A robot's head has a 40 mm speaker behind a grille, close to its microphones. We need a part that holds the speaker in place and keeps the sound from the back of its cone away from them.

The datum is the flat seat inside the skull, on the speaker's axis. On the seat lies a foam ring that should be squeezed to 1.4 mm, and on that the speaker's rim, 40 mm across and 3 mm thick. Inside the rim the speaker is 34 mm wide, and it reaches 16 mm back from the rim's front face. Two 2.3 mm pilot holes, 7.2 mm deep, are in the seat 27 mm to either side of the axis. Two 1.5 mm leads leave the speaker 4 mm to either side. There is room for 35 mm around the axis and 50 mm in depth. Quantity: 40 a year.

This part is clamp and enclosure in one, so I make it a closed cup. Sintered PA12 gives the cup, its inner step and its ears in one piece, without tooling for 40 a year.

The flange rests directly on the skull's seat. An inner shoulder 4.4 mm from the seat presses on the rim: 1.4 mm of foam plus 3 mm of rim. The squeeze is therefore set by the part, however hard the screws are tightened. The recess for the rim is 40.6 mm wide, which allows for the scatter of sintering.

Behind the shoulder the bore is 36 mm and the cup is 40 mm deep overall. That gives the cone about π × 18² × 33.6 = 34 cm³ of air, less the speaker's own body. Walls and floor are 2 mm.

Two 3 mm thick ears take tapping screws. The leads pass through two 1.8 mm holes in the floor, which are sealed with silicone.

The model, in build123d:

```python
"""Speaker box."""

import math
from functools import cache
from build123d import *

CLEAR = {2: 2.4, 2.5: 2.9, 3: 3.4, 4: 4.5, 5: 5.5, 6: 6.6}
PRINTED_PLAY = 0.3
FOAM = 2
FOAM_LEFT = 0.7
FOAM_GAP = FOAM * FOAM_LEFT
SPEAKER_Z = 94
SPEAKER = (40, 3, 16)
SPEAKER_BORE = 34
SPEAKER_BOX = 40
SPEAKER_LEADS = 4
SPEAKER_SCREWS = [(k * 27, SPEAKER_Z) for k in (-1, 1)]
PX = (1, 0, 0)
PY = (0, 1, 0)
PZ = (0, 0, 1)
CUT = Mode.SUBTRACT


def facing(origin, normal):
    return Plane(origin, x_dir=PY if normal[0] else PX, z_dir=normal)


def belt(circles):
    """The face inside a belt laid anticlockwise round circles (x, y, r); r < 0 is a hollow, no r a corner."""
    circles = [(*c, 0)[:3] for c in circles]
    ways = [math.atan2(b[1] - a[1], b[0] - a[0]) + math.asin((a[2] - b[2]) / math.dist(a[:2], b[:2])) for a, b in zip(circles, circles[1:] + circles[:1])]
    spot = lambda c, t: Vector(c[0] + c[2] * math.sin(t), c[1] - c[2] * math.cos(t))
    edges = []
    for k, c in enumerate(circles):
        turn = math.copysign((math.copysign(1, c[2]) * (ways[k] - ways[k - 1])) % math.tau, c[2])
        if c[2]:
            edges.append(Edge.make_three_point_arc(spot(c, ways[k - 1]), spot(c, ways[k - 1] + turn / 2), spot(c, ways[k])))
        edges.append(Edge.make_line(spot(c, ways[k]), spot(circles[(k + 1) % len(circles)], ways[k])))
    return Face(Wire(edges))


def prism(outline, axis, start, end):
    """An outline in (y, z), (x, z) or (x, y), drawn out along x, y or z."""
    plane = {"x": Plane.YZ.offset(start), "y": Plane.XZ.offset(-start), "z": Plane.XY.offset(start)}[axis]
    return Solid.extrude(plane * (outline if isinstance(outline, Face) else belt(outline)), Vector({"x": PX, "y": PY, "z": PZ}[axis]) * (end - start))


def pad(outline, axis, start, end, mode=Mode.ADD):
    add(prism(outline, axis, start, end), mode=mode)


def rods(spots, axis, d, length):
    """Cylinders that start at the spots and run against the axis."""
    return [Solid.make_cylinder(d / 2, length, facing(Vector(p) - Vector(axis) * length, axis)) for p in spots]


def broken(profile):
    """A profile (r, z, chamfer) with its corners broken."""
    out = []
    for k, p in enumerate(profile):
        for q in (profile[k - 1], profile[(k + 1) % len(profile)]) if len(p) > 2 else ():
            f = p[2] / math.dist(p[:2], q[:2])
            out.append((p[0] + (q[0] - p[0]) * f, p[1] + (q[1] - p[1]) * f))
        out += [p] * (len(p) == 2)
    return out


def spun(profile, plane=Plane.XY):
    return plane * Solid.revolve(Face(Wire.make_polygon([(r, 0, z) for r, z in broken(profile)])), 360, Axis.Z)


def turned(profile, plane=Plane.XY, mode=Mode.ADD):
    add(spun(profile, plane), mode=mode)


def speaker_outline(v=0):
    left, right = ((x, v, 5) for x, _ in SPEAKER_SCREWS)
    rim = (0, v, SPEAKER[0] / 2 + 3)
    return [left, rim, right, rim]


@cache
def make_speaker_box():
    """It presses the speaker's rim on its gasket, and shuts the sound of the cone's back off from the microphones."""
    seat, bore, shoulder = SPEAKER[0] / 2 + PRINTED_PLAY, SPEAKER_BORE / 2 + 1, FOAM_GAP + SPEAKER[1]
    with BuildPart() as part:
        pad(speaker_outline(), "z", 0, 3)
        turned([(0, 0), (seat + 2, 0), (seat + 2, shoulder + 2), (bore + 2, shoulder + 5), (bore + 2, SPEAKER_BOX, 1), (0, SPEAKER_BOX)])
        turned([(0, 0), (seat, 0), (seat, shoulder), (bore, shoulder), (bore, SPEAKER_BOX - 2), (0, SPEAKER_BOX - 2)], mode=CUT)
        add(rods([(x, 0, 3) for x, _ in SPEAKER_SCREWS], PZ, CLEAR[3] + 0.1, 3), mode=CUT)
        add(rods([(k * SPEAKER_LEADS, 0, SPEAKER_BOX) for k in (-1, 1)], PZ, 1.8, 2), mode=CUT)  # sealed round the leads with silicone
    return part.part


result = make_speaker_box()
```
